Design the joint between a drone's frame beam and a sloping landing leg. This hand fits two diagonal corners, 2,400 a year.

Datum: the beam's underside, on its centreline, midway between two bolts; x lengthwise toward the nearer end of the aircraft, y outboard, z up.

- Beam: 28 mm wide. Two M6 bolts come down through it at x = ±10 and reach 14 mm below it.
- A hinge casting lies against the beam's outboard face and hangs up to 43.5 mm below its underside; down to there the joint must stay inside y = 14.
- Leg: 25.4 mm tube, entering at (40, 4, −72) and running 38 mm along (−89, −51, 161).
- An M4 screw from outboard secures the leg 13 mm above its entry.
- Landing: 540 N upward at the foot, 84 mm outboard of the datum.
- The leg must come off for repair; dirt, spray and washing.

A landing tries to roll the joint outward about the beam's edge. The foot is about 70 mm beyond that edge and the bolts 13.5 mm inside it, so each bolt pulls about 1.4 kN. M6 threads 16 mm deep carry that and take the whole 14 mm of bolt.

Shock on a thin-walled socket calls for a tough metal, so I forge it in 6061 instead of casting it. The forging is drawn along y, with a flat back and at least 3° of draft. It carries stock on top, 3.4 mm at the back and 1.5 mm at the outboard edge, which is faced off to seat on the beam.

The 25.5 mm bore is machined at the leg's slope, 38 mm deep, with about 4 mm of wall at its flanks. A raised lug outboard gives the M4 screw thread and sinks its head. With the skid unbolted from the aircraft and that screw out, the socket slides off the tube.

The part in CadQuery (millimetres):

```python
"""Leg socket right, drawn in the aircraft's coordinates: the brief's datum lies at (176, 161, 384), and the axes point the same ways."""

import math
import cadquery as cq

FRAME_Z = 412
BEAM_W = 28
BEAM_H = 56
FRAME_Y = 175
BEAM_Y = FRAME_Y - BEAM_W / 2
BEAM_BOTTOM = FRAME_Z - BEAM_H / 2
SKID_D = 25.4
KNEE = cq.Vector(305, 216, 151)
LEG_MOUTH = cq.Vector(216, 165, 312)
LEG_DEPTH, LEG_BORE, LEG_TAPPED, LEG_DRILLED, LEG_STOCK = 38, SKID_D + 0.1, 16, 19, 3.4
LEG_WAY = (LEG_MOUTH - KNEE).normalized()
LEG_BOLTS, LEG_SEAT, LEG_LUG = (166, 186), 17, 22
LEG_SCREW_UP = 13
LEG_SCREW = LEG_MOUTH + LEG_WAY * LEG_SCREW_UP
LEG_OUT = (cq.Vector(0, 1, 0) - LEG_WAY * LEG_WAY.y).normalized()
BOTH = (1, -1)


def tan(degrees):
    return math.tan(math.radians(degrees))


def plane(at, way):
    return cq.Plane(origin=at, normal=way)


def pin(at, way, d, length):
    """A round pin that starts at a place and runs along way."""
    return cq.Workplane(plane(at, way)).circle(d / 2).extrude(length)


def faceted(planes, radius):
    """The solid behind all the planes, with its edges rounded."""
    body = cq.Workplane("XY").box(1500, 1500, 1500)
    for p in planes:
        body = body.cut(cq.Workplane(p).workplane(offset=-radius).box(4000, 4000, 4000, centered=(True, True, False)))
    skin = body.solids().shell(radius).solids().val().outerShell()
    return cq.Workplane(obj=cq.Solid.makeSolid(skin))


LEG_BACK = 138


def leg_forging():
    """Joins a leg to the underside of the side beam; it is forged along y, with stock on its top."""
    def side(x0, z0, x1, z1, outward):
        normal = cq.Vector(z1 - z0, 0, x0 - x1).normalized()
        return plane((x0, LEG_BACK, z0), normal * math.copysign(1, normal.dot(cq.Vector(outward))) + cq.Vector(0, tan(3), 0))

    top, across = BEAM_BOTTOM + LEG_STOCK, LEG_WAY.cross(LEG_OUT)
    back, front = plane((0, LEG_BACK - 4, 0), (0, -1, 0)), plane((0, FRAME_Y - 0.5, 0), (0, 1, 0))
    block = faceted([back, front, side(157, top, 158, 360, (-1, 0, 0)), side(158, 360, 190, 324, (-1, 0, 0)), side(197, top, 199, 340, (1, 0, 0)),
                     side(150, 345, 200, 325, (0, 0, -1)), side(150, top, 200, top, (0, 0, 1))], radius=2)

    flanks = [plane(LEG_MOUTH + across * (s * 17), across * s + cq.Vector(0, tan(4), 0) - LEG_WAY * 0.1) for s in BOTH]
    bevels = [plane(LEG_MOUTH + (across * s + LEG_OUT) * 12.6, across * s + LEG_OUT + LEG_WAY * 0.02) for s in BOTH]
    sleeve = faceted([back, *flanks, *bevels, plane(LEG_MOUTH, LEG_WAY * -1), plane(LEG_MOUTH + LEG_OUT * 17.4, LEG_OUT + LEG_WAY * 0.03),
                      side(150, 362, 250, 358, (0, 0, 1))], radius=2)

    crown, up = LEG_SCREW + LEG_OUT * LEG_LUG, cq.Vector(LEG_WAY.x, 0, LEG_WAY.z).normalized()
    slopes = [plane(crown + way * (s * half), way * s + cq.Vector(0, tan(5), 0)) for way, half in ((across, 7), (up, 9)) for s in BOTH]
    lug = faceted([*slopes, plane(crown, LEG_OUT), plane(LEG_SCREW, LEG_OUT * -1)], radius=2)   # a lug round the side screw

    return block.union(sleeve).union(lug)


bolts = cq.Workplane("XY", origin=(0, 0, BEAM_BOTTOM)).pushPoints([(x, BEAM_Y) for x in LEG_BOLTS])

socket = (
    leg_forging()
    .intersect(cq.Workplane("XY", origin=(190, LEG_BACK, BEAM_BOTTOM - 150)).box(200, 100, 150, centered=(True, False, False)))
    .cut(pin(LEG_MOUTH - LEG_WAY, LEG_WAY, LEG_BORE, LEG_DEPTH + 1))
    .cut(pin(LEG_SCREW, LEG_OUT, 4, 20))
    .cut(pin(LEG_SCREW + LEG_OUT * LEG_SEAT, LEG_OUT, 8.5, LEG_LUG - LEG_SEAT + 1))
    .cut(bolts.circle(6 / 2).extrude(-LEG_TAPPED))
    .cut(bolts.circle(5 / 2).extrude(-LEG_DRILLED))
)

result = socket
```
